A vehicle reads a magnetic tape on the floor with a small circuit board. The board needs a protective body under the vehicle that doesn't disturb the field.
Requirements, with the floor as height datum and the board's middle as plan datum:
- Board: 160 x 30 x 1.6 mm, 3.2 mm holes 75 mm either side, Hall elements and other low parts on its lower face, a plug on top. Its lower face should be about 30 mm above the tape.
- Mounting: a flat metal bracket 44 mm wide, underside at 42 mm, with 4.5 mm holes 89 mm either side, open above the plug.
- Keep everything at least 20 mm above the floor.
- Grit and the odd scrape from below.
- The board must be replaceable.
- 120 a year.

Plastic leaves the tape's field alone, and acetal cuts cleanly and holds a thread. At 120 a year it is milled from plate, all pockets from above, with no mould to pay for.

The body is 192 x 44 x 18 mm, which puts its underside 24 mm above the floor. A 164 x 34 mm pocket takes the board with 2 mm all round. The board rests on a ledge 7 mm up, so its lower face is 31 mm above the floor. A 138 x 28 mm well goes 4 mm deeper to clear the parts beneath, and leaves a 3 mm floor against scrapes.

The ledge is 13 mm wide at each end, enough for the M3 threads that hold the board. Beyond the pocket each end is 14 mm solid, with an M4 thread in its middle for the bracket. Inside corners are 4 mm radius, to suit the cutter.

CAD program (build123d, mm):

```python
"""Guide housing. z = 0 is its underside, 24 mm above the floor."""

from build123d import *

GUIDE_BOX = (192, 44, 18)
GUIDE_SCREW_X = 89
GUIDE_BOARD_SCREW_X = 75
GUIDE_LEDGE = 7
GUIDE_FLOOR = 3
GUIDE_POCKET_R = 4
GUIDE_POCKET, GUIDE_WELL = (164, 34), (138, 28)
SIDES = (1, -1)

high = GUIDE_BOX[2]
with BuildPart() as housing:
    with BuildSketch():
        RectangleRounded(*GUIDE_BOX[:2], GUIDE_POCKET_R)
    extrude(amount=high)
    for size, floor in ((GUIDE_POCKET, GUIDE_LEDGE), (GUIDE_WELL, GUIDE_FLOOR)):
        with BuildSketch(Plane.XY.offset(floor)):
            RectangleRounded(*size, GUIDE_POCKET_R)
        extrude(amount=high, mode=Mode.SUBTRACT)
    with Locations(*[(s * GUIDE_SCREW_X, 0) for s in SIDES]):
        Hole(4 / 2)
    with Locations(*[(s * GUIDE_BOARD_SCREW_X, 0) for s in SIDES]):
        Hole(3 / 2)

result = housing.part
```
